The forearm of a clothed dummy needs a bone between elbow and hand. Distances run from the elbow's pin toward the hand.

- The elbow's socket holds it from 26 to 60 mm, and the hand's from 267 to 297 mm. Both are bonded and will be bored to suit. Each also has a 4 mm dowel running front to back, at 42 and 285 mm, so that the hand cannot turn.
- Two half skins clamp round it at 85 and 215 mm and must not slide or turn.
- Someone dressing the dummy may pull on the hand with 100 N, at 367 mm, in the elbow's plane of swing.
- The wrist's skin is only 57 mm wide and also has to hold screws beside the bone.
- Radar must not find a metal bone.
- Twenty a year.

A straight bone with bonded ends is best sawn from stock tube and drilled across in a jig. Glass-fibre-filled nylon (PA6-GF30) keeps it free of metal.

The greatest moment in the open is where the tube leaves the elbow's socket: 100 N × (367 − 60) = 31 N m. A tube of 20 × 3 mm has a section modulus of 597 mm³, which gives 51 MPa against a strength of about 120. With a 2 mm wall it would be 66 MPa. I keep the thicker wall because the dowel hole at 42 mm lies in the plane of bending and raises the stress round it. The bonded socket must share the load there, and that should be tested.

The skins' dowel, at 215 mm, is free to run the other way. I drill its hole sideways, on the neutral axis, where it costs little strength. The outside of 20 mm leaves room in the wrist for the skins' screws.

The part in build123d (millimetres):

```python
"""Forearm tube. The elbow's pin lies along X through the origin; the hand is toward -Z, and the front toward -Y."""

from collections import namedtuple
from functools import cache
from build123d import *

FOREARM = 267
CLEAR_4 = 4.5
DOWEL_HOLE = 4.1
SOCKET_DOWEL = {"hip hub": (-40, 35), "knee fork": (80, 35), "knee hub": (-58, 35), "ankle": (85, 35), "shoulder hub": (-54, 24), "elbow fork": (50, 24), "elbow hub": (-42, 24), "hand": (-18, 24),
                "spine": (100, 50)}
ARM_TUBE = 20
ARM_TUBE_WALL = 3
FOREARM_TUBE = (-26, -297)
Saddles = namedtuple("Saddles", "heights screw_x dowel")
FOREARM_SADDLES = Saddles((-85, -215), 18, 24)
HERE, CUT = Location(), Mode.SUBTRACT
X, Y, Z = Vector(1, 0, 0), Vector(0, 1, 0), Vector(0, 0, 1)


def rod(start, end, d, mode=Mode.ADD, at=HERE):
    """A round bar, or a plain hole, from point to point."""
    along = Vector(end) - Vector(start)
    add(at * Solid.make_cylinder(d / 2, along.length, Plane(start, z_dir=along)), mode=mode)


def tube(d, wall, ends, holes=()):
    """A length of tube between two heights, drilled across; holes are (height, diameter, direction)."""
    with BuildPart() as part:
        with BuildSketch(Plane.XY.offset(min(ends))):
            Circle(d / 2)
            Circle(d / 2 - wall, mode=CUT)
        extrude(amount=max(ends) - min(ends))
        for z, size, way in holes:
            rod(Z * z - way * d, Z * z + way * d, size, CUT)
    return part.part


def tube_holes(sockets, screws=(), saddles=None):
    """sockets: each that the tube is bonded in, with the height of its joint."""
    holes = [*((z + SOCKET_DOWEL[socket][0], DOWEL_HOLE, Y) for socket, z in sockets.items()), *((z, CLEAR_4, Y) for z in screws)]
    return holes + [(saddles.heights[1], DOWEL_HOLE, X)] if saddles else holes


FOREARM_HOLES = tube_holes({"elbow hub": 0, "hand": -FOREARM}, saddles=FOREARM_SADDLES)


@cache
def make_forearm_tube():
    return tube(ARM_TUBE, ARM_TUBE_WALL, FOREARM_TUBE, FOREARM_HOLES)


result = make_forearm_tube()
```
